On a load-following vehicle a spring turns the steering through this lever, and a sensor reads the angle from it. Yearly need: 300.

Datum is the kingpin's axis, seen from above with the steering straight.

- Kingpin: a square of 24 mm with corners rounded to 30 mm diameter. The lever stands on a bearing ring; a nut with a 37 mm washer must clamp it, not the kingpin's shoulder 14.25 mm above that ring.
- Spring post: foot 16 mm in diameter, 80 mm to the right. The spring pulls with up to 1,000 N, 27 mm above the lever.
- Travel: 50° each way. At 50° counter-clockwise the lever must meet a fixed 25 mm post, 70 mm from the axis and 79.5° counter-clockwise from "right".
- Sensor: its face is 47.5 mm to the left. The gap must shrink steadily from about 8 mm when straight to 2-3 mm at 50° clockwise.
- Torque from the handle: 225 N m.

A flat plate can do all three jobs, so the lever is laser-cut from 15 mm S235 and zinc plated. At 15 mm it stands 0.75 mm above the kingpin's shoulder, and the nut clamps it.

The square hole is 24.2 mm wide. With 225 N m on four flats the peak pressure is roughly 150 MPa, below the steel's yield.

The hub is a disc of 40 mm radius, set 7 mm off the kingpin's axis toward the rear. As the lever turns clockwise, the disc's edge moves toward the sensor: 8 mm away when straight, 2.4 mm at full turn. The angle signal therefore costs no extra part.

The arm is 44 mm wide because its edge is the stop. Half its width and half the post make 34.5 mm, which is 70 × sin 29.5°, so contact comes at exactly 50°. Even the whole 225 N m would bend the arm with only 46 MPa. A 16.4 mm hole takes the post's foot.

The part in OpenSCAD (millimetres):

```openscad
// Steering lever.

$fn = 192;

LEVER_T = 15;
LEVER_R = 80;
LEVER_W = 44;
HUB_R = 40;
HUB_OFFSET = 7;

KING_FLATS = 24;

eps = 0.01;

module arm(end_y, r) {
    hull() {
        translate([-LEVER_W / 2, 0])
            square([LEVER_W, end_y - r]);
        for (side = [-1, 1])
            translate([side * (LEVER_W / 2 - r), end_y - r])
                circle(r);
    }
}

module holes(points, d) {
    for (p = points)
        translate([p[0], p[1], -eps])
            cylinder(d = d, h = LEVER_T + 2 * eps);
}

module king_hole() {
    translate([0, 0, -eps])
        linear_extrude(LEVER_T + 2 * eps)
            intersection() {
                circle(15.1);
                square(KING_FLATS + 0.2, center = true);
            }
}

module lever() {
    difference() {
        linear_extrude(LEVER_T)
            union() {
                translate([HUB_OFFSET, 0])
                    circle(HUB_R);
                arm(LEVER_R + 22, 20);
            }
        holes([[0, LEVER_R]], 16.4);
        king_hole();
    }
}

lever();
```
